Design the lever that presses a brake pad up against a horizontal disc, 390 mm across and 5 mm thick. Sizes are radius from the disc's axis and height from its mid-plane. The pad is 32 mm round with an M6 stud. It sits at radius 177, and its back is at −10.5 when shut. The lever turns on a 10 mm pin at radius 222, height 55. A spring plunger pushes inward with 3,000 N at height 0 and meets the lever at radius 244. An M10 screw from above, at radius 248, limits the opening near height 68. The caliper's slot is 13 mm wide and runs from radius 206 outward, up to height 78; its inner end is closed down to height 4. The pad lifts 1 mm. One per machine, 40 a year, indoors.

The push comes from the side but the pad must rise, so the lever is an L that wraps round the disc's rim. Its arms are 55 mm to the plunger and 45 mm to the pad, which turns 3,000 N into 3,670 N.

I laser-cut it from 12 mm S355, leaving 1 mm of the slot free. The upright leg's back is at radius 244, below the heel. Its inner face is at radius 209 beside the pin, 3 mm clear of the slot's inner end. Below height 40 the inner face steps back to radius 213, 7 mm clear of the slot's end and 18 mm clear of the disc. The foot under the disc is about 26 mm deep at its root. There the pad's force gives 3,670 × 36 / 1,380 = 96 MPa. The disc also drags the pad sideways, with 0.35 × 3,670 = 1,280 N for a lining of 0.35, which adds 1,280 × 36 / 630 = 73 MPa. The sum of 169 MPa is still under half of the steel's 355.

The step is there for the pad's wear, which lets the lever turn further in. At height 4, 51 mm below the pin, a leg straight at radius 209 would meet the slot's end after 3 × 45 / 51 = 2.6 mm of wear. From there the plunger would push on the caliper and the brake would let go. The step allows 7 × 45 / 51 = 6.2 mm, by when the pad is worn out, and raises the stress in the foot by about a tenth. Above the step, at most 15 mm below the pin, the leg then comes in by 15 × 6.2 / 45 = 2.1 mm of its 3.

A heel reaches out to radius 256 at the top, under the limit screw. The pivot hole is reamed to 10.1 mm so the lever turns freely on its pin. The pad's seat is flat, with a blind M6 thread in the plate's edge.

The model, in FreeCAD:

```python
"""Column brake lever. X is the radius from the disc's axis, Y the height from its mid-plane, and Z runs through the plate's thickness."""

import math
import FreeCAD as App
import Part
from FreeCAD import Vector

PITCH = {5: 0.8, 6: 1, 8: 1.25, 10: 1.5, 12: 1.75, 20: 2.5, 24: 3}  # ISO coarse threads
DISC_T = 5
PAD_D = 32
PAD_T = 8
PAD_TAP = 10
LEVER_T = 12
LEVER_HOLE = 10.1
CALIPER_PAD = 177
CALIPER_THROAT = 206
CALIPER_PIVOT = (222, 55)
SETTING_R = 248
LEVER_BACK = 244
LEVER_HEEL = 68
LEVER_STEP = 4  # the leg's inner face steps back so far, to clear the slot's end as the pad wears
LEVER_STEP_TOP = 40


def tan(degrees):
    return math.tan(math.radians(degrees))


def tapped(d, depth, point, way):
    """A blind tapped hole that runs the given way from the point, drilled three pitches deeper."""
    pitch = PITCH[d]
    core, floor = round(d - pitch + 0.01, 1) / 2, depth + 3 * pitch
    thread = Part.makeCylinder(d / 2, depth, point, way)
    drill = Part.makeCylinder(core, floor, point, way)
    tip = Part.makeCone(core, 0, core / tan(59), point + way * floor, way)
    return thread.multiFuse([drill, tip]).removeSplitter()


def outline(corners):
    """A face through (x, y, corner radius) points."""
    points = [Vector(x, y, 0) for x, y, radius in corners]
    arcs = []
    for i, (x, y, radius) in enumerate(corners):
        corner = points[i]
        back = (points[i - 1] - corner).normalize()
        ahead = (points[(i + 1) % len(points)] - corner).normalize()
        half = back.getAngle(ahead) / 2
        reach = radius / math.tan(half)
        middle = (back + ahead).normalize() * (radius / math.sin(half) - radius)
        arcs.append((corner + back * reach, corner + middle, corner + ahead * reach))
    edges = []
    for i, (start, middle, end) in enumerate(arcs):
        edges.append(Part.LineSegment(arcs[i - 1][2], start).toShape())
        edges.append(Part.Arc(start, middle, end).toShape())
    return Part.Face(Part.Wire(edges))


COLUMN_LEVER_SEAT = -DISC_T / 2 - PAD_T  # the lever is drawn shut, with the pad flat on the disc

seat, inner, toe, heel = COLUMN_LEVER_SEAT, CALIPER_THROAT + 3, CALIPER_PAD - PAD_D / 2, LEVER_HEEL
lever = outline([(toe, seat, 2), (toe, seat - 20, 6), (LEVER_BACK, seat - 30, 20), (LEVER_BACK, heel - 26, 8), (SETTING_R + 8, heel - 14, 4), (SETTING_R + 8, heel, 2), (inner, heel, 10),
                 (inner, LEVER_STEP_TOP, 1), (inner + LEVER_STEP, LEVER_STEP_TOP, 2), (inner + LEVER_STEP, seat, 6)]).extrude(Vector(0, 0, LEVER_T))
lever = lever.cut(Part.makeCylinder(LEVER_HOLE / 2, LEVER_T + 2, Vector(*CALIPER_PIVOT, -1)))
lever = lever.cut(tapped(6, PAD_TAP, Vector(CALIPER_PAD, seat, LEVER_T / 2), Vector(0, -1, 0)))

result = lever
Part.show(result)
```
